- Sits at the top of a guide post in a wheel suspension. It centres the coil spring, and ends the wheel's upward travel.
- Post: 12 mm, upright. The deck above it is the datum.
- Spring: 22 mm inside, 26 mm outside. It pushes up against the part with 37 N at rest and 48 N at full travel.
- A steel ball bushing, 21 mm outside, slides on the post below. At rest its top is 49 mm under the deck. It must be stopped after 10 mm.
- At the stop: up to 500 N in a knock, without metal striking metal.
- Dry, no lubrication.
- 2,400 a year.

One turned acetal piece does both jobs. Acetal takes the knock quietly, and the spring can rub on it without grease.

The sleeve hangs 39 mm down from the deck, which is the 49 mm less the travel. Its bore of 12.2 mm slips over the post. Outside it is 20 mm, so the spring has 1 mm of play all round. A flange, 28 mm across and 2 mm thick, lies between spring and deck and covers the whole end coil. The spring itself keeps the sleeve in place.

The stop face is about 167 mm², so 500 N is 3 MPa, far below what acetal bears. A 0.5 mm chamfer at the lower end leads the spring on. Facing, drilling and parting off take one set-up from bar.

CAD program (build123d, mm):

```python
"""Spring sleeve. Guides the spring; its lower end is the wheel's upper stop."""

from build123d import *

WALL = 3  # shells, mouldings and sheet panels
PLATE = 5  # frame plates
PAN_Z = 25
PAN_GAP = 10
PILLAR_L = 117
BOTTOM_Z = PAN_Z + WALL + PAN_GAP
BOTTOM_TOP = BOTTOM_Z + PLATE
DECK_Z = BOTTOM_TOP + PILLAR_L
WHEEL_D = 173
AXLE_Z = WHEEL_D / 2
SHAFT_FLATS = 14
CARRIER_H = 33
CAP_GAP = 0.5
CARRIER_TOP = AXLE_Z + SHAFT_FLATS / 2 - CAP_GAP
BUSH_L = 57
BUSH_FLANGE = (27, 42, 6)
BUSH_Z = CARRIER_TOP - CARRIER_H - BUSH_FLANGE[2]
SLEEVE_D, SLEEVE_BORE, FLANGE_D, FLANGE_H = 20, 12.2, 28, 2
BUMP = 10
SLEEVE_L = DECK_Z - BUSH_Z - BUSH_L - BUMP
HANGING = (Align.CENTER, Align.CENTER, Align.MAX)

with BuildPart() as part:
    Cylinder(SLEEVE_D / 2, SLEEVE_L, align=HANGING)
    Cylinder(FLANGE_D / 2, FLANGE_H, align=HANGING)
    chamfer(part.edges().filter_by(GeomType.CIRCLE).group_by(Axis.Z)[0], 0.5)
    Hole(SLEEVE_BORE / 2)

result = part.part
```
